Design the fixed housing of the turning joint under a robot arm. It hangs below a 6 mm deck that has an 80 mm hole and six countersunk M4 holes on a 92 mm circle.

Heights are from the deck's underside. A crossed roller bearing 45 x 70 x 10 sits from 6 above to 4 below, with a shaft seal 52 x 62 x 4 above it. The turning bracket starts 11 above. A 70 mm sleeve leads down to the reducer's ring, 85 mm across and 7 thick, which seats 19 below and takes eleven M4 screws on a 77 mm circle. The worm's axis lies 36 below and 20 mm to one side. Its mount has a 19 mm nose, 16 long, and a flange that bears 46 mm from the turning axis; a groove for an M3 set screw lies 5 mm in from there.

A 17 mm cross shaft passes with its top 51.5 below. The arm tilts the joint with 170 N m and turns it with up to 110. 120 a year.

The tilting moment goes into the deck through six screws: 4 × 170/(6 × 0.092) = 1.2 kN on the worst one. M4 threads 12.5 mm deep in 6061 take that. They lie outside the 80 mm nose and end 6.5 mm above the reducer's seat, so they never break into a bore.

I mill the body from a block. Its bores widen downward, 62, 70 and 85 mm, so that bearing, sleeve and reducer go in from below, and the seal from above. The seats are bored with chamfered mouths. Round the reducer the wall is 9.5 mm, but it thins to 3.5 mm at the flat face for the worm's mount.

The drum is 104 mm across and runs out on one side to a flat face, 46 mm from the axis, where the worm's mount enters a reamed 19.1 mm bore. One M3 screw from the side holds the mount by its groove. The body ends 48 mm below the deck, which leaves 3.5 mm above the cross shaft for a thin cover on three M3 screws.

The model, in FreeCAD:

```python
"""Turret housing. It hangs under the deck. z = 0 is the reducer's seat, 19 below the deck's underside, and z points down; x points toward the worm's mount."""

import math
import FreeCAD as App
import Part
from FreeCAD import Vector

LEAD_IN = 0.6
TURRET_PCD = 92
TUBE_OFFSET = 20
drum, nose, back = 104, 80, -19
spline, spline_w, pcd, screw = 85, 7, 77, 4
boss_z = -12
bearing, seal = (45, 70, 10), (52, 62, 4)
neck = 59
DISC_T = 3


def sin(a):
    return math.sin(math.radians(a))


def cos(a):
    return math.cos(math.radians(a))


def polar(r, a):
    return (r * cos(a), r * sin(a))


def circle_of(d, count, start=0):
    return [polar(d / 2, start + k * 360 / count) for k in range(count)]


# The plane of the worm and its wheel.
worm_z = spline_w + 10
# The outer face of the crossed roller bearing.
bearing_z = boss_z - DISC_T - bearing[2]
# The face of the link that the joint turns.
link_z = bearing_z - seal[2] - 1
# All of the twelve but the one that the nose of the worm's mount covers.
spline_screws = circle_of(pcd, 12)[:-1]


def holes(points, d, start, end):
    return [Part.makeCylinder(d / 2, end - start, Vector(x, y, start)) for x, y in points]


def spin(points):
    """Revolves a section of (diameter, z) about z."""
    corners = [Vector(d / 2, 0, z) for d, z in points]
    face = Part.Face(Part.makePolygon(corners + corners[:1]))
    return face.revolve(Vector(0, 0, 0), Vector(0, 0, 1), 360)


TURRET_SCREWS = [polar(TURRET_PCD / 2, a) for a in range(30, 360, 60)]

NOSE_D = 19
TURRET_COVER_SCREWS, TURRET_FLOOR, TURRET_FACE = [polar(47.5, a) for a in (55, 180, 305)], 12, neck - 13

r, top = drum / 2, worm_z + TURRET_FLOOR

# The drum, with a flat side tangent to it that runs to the worm's mount
x, y, corner = TURRET_FACE + 7, -42, 4
a = math.degrees(math.atan2(y, x) - math.acos((r - corner) / math.hypot(x, y)))
face_top = Vector(TURRET_FACE, math.sqrt(r ** 2 - TURRET_FACE ** 2), back)
face_bottom = Vector(TURRET_FACE, (r - TURRET_FACE * cos(a)) / sin(a), back)
tangent = Vector(*polar(r, a), back)
profile = Part.Wire([
    Part.Arc(face_top, Vector(-r, 0, back), tangent).toShape(),
    Part.LineSegment(tangent, face_bottom).toShape(),
    Part.LineSegment(face_bottom, face_top).toShape(),
])
housing = Part.Face(profile).extrude(Vector(0, 0, top - back))
nose_z = link_z + 1
housing = housing.fuse(Part.makeCylinder((nose - 0.05) / 2, back - nose_z, Vector(0, 0, nose_z))).removeSplitter()

# Seats of seal, bearing and circular spline, with a chamfer at the mouth of each
seats = spin([
    (0, nose_z),
    (seal[1] + 2 * LEAD_IN, nose_z),
    (seal[1], nose_z + LEAD_IN),
    (seal[1], bearing_z),
    (bearing[1], bearing_z),
    (bearing[1], -LEAD_IN),
    (bearing[1] + 2 * LEAD_IN, 0),
    (spline, 0),
    (spline, top - LEAD_IN),
    (spline + 2 * LEAD_IN, top),
    (0, top),
])
housing = housing.cut(seats)

cuts = holes(spline_screws, screw, -2.5 * screw, 0)
cuts += holes(TURRET_SCREWS, 4, back, back + 12.5)
cuts += holes(TURRET_COVER_SCREWS, 3, top - 8, top)
cuts.append(Part.makeCylinder((NOSE_D + 0.1) / 2, TURRET_FACE - 20, Vector(20, -TUBE_OFFSET, worm_z), Vector(1, 0, 0)))
cuts.append(Part.makeCylinder(3 / 2, r - TUBE_OFFSET, Vector(TURRET_FACE - 5, -r, worm_z), Vector(0, 1, 0)))
housing = housing.cut(cuts).removeSplitter()

result = housing
Part.show(result)
```
